The timing gear of a vacuum pump is locked on its shaft by taper rings, which an end screw presses together. We need the piece that carries the screw's force to them: one a pump, 400 a year.

Measure from the gear's outer end face. The taper rings sit in a 44 mm counterbore round a 37.98 mm shaft, and their last face is 4 mm below the datum. The shaft ends 1.5 mm below it. A flat washer, 54 mm across, lies under the screw's head and pushes with 30 kN.

The taper rings move deeper as they are drawn up. Even then the washer must not touch the gear, or the grip would be lost. Everything turns together at 2,890 rpm in splashed oil.

All of the screw's 30 kN has to reach the taper rings and none of it the gear. The ring is therefore 7 mm long in a space 4 mm deep. It stands 3 mm proud, and the taper rings can settle by that much before the washer would seat on the gear.

It fills the gap between shaft and counterbore with little play: 38.1 mm inside and 43.9 mm outside, which leaves about 0.05 mm all round. So it slides in by hand and still presses squarely. A general tolerance of ±0.3 mm (ISO 2768-m) would use up this play, so the bore must be held to +0.1/0 mm and the outside to 0/−0.1 mm.

Edges chamfered by 0.5 mm help it in. They leave end faces from 39.1 to 42.9 mm diameter, 245 mm² each. The pressure under the washer is 30,000 / 245 = 122 MPa, which plain C45 carries without hardening. It is turned from tube.

The part in FreeCAD (millimetres):

```python
"""Thrust ring. Passes the end screw's force to the locking rings. It stands 3 proud of the gear, so that the washer never seats there.
z = 0 is the face on the taper rings, 4 below the gear's outer end face; +z points out to the washer."""

import FreeCAD as App
import Part
from FreeCAD import Vector

STUB_D = 38
LOCK_D = 44
THRUST_RING_L = 7

outer = LOCK_D - 0.1
inner = STUB_D + 0.1
length = THRUST_RING_L
edge = 0.5

part = Part.makeCylinder(outer / 2, length).cut(Part.makeCylinder(inner / 2, length))
part = part.makeChamfer(edge, [e for e in part.Edges if isinstance(e.Curve, Part.Circle)])

result = part
Part.show(result)
```
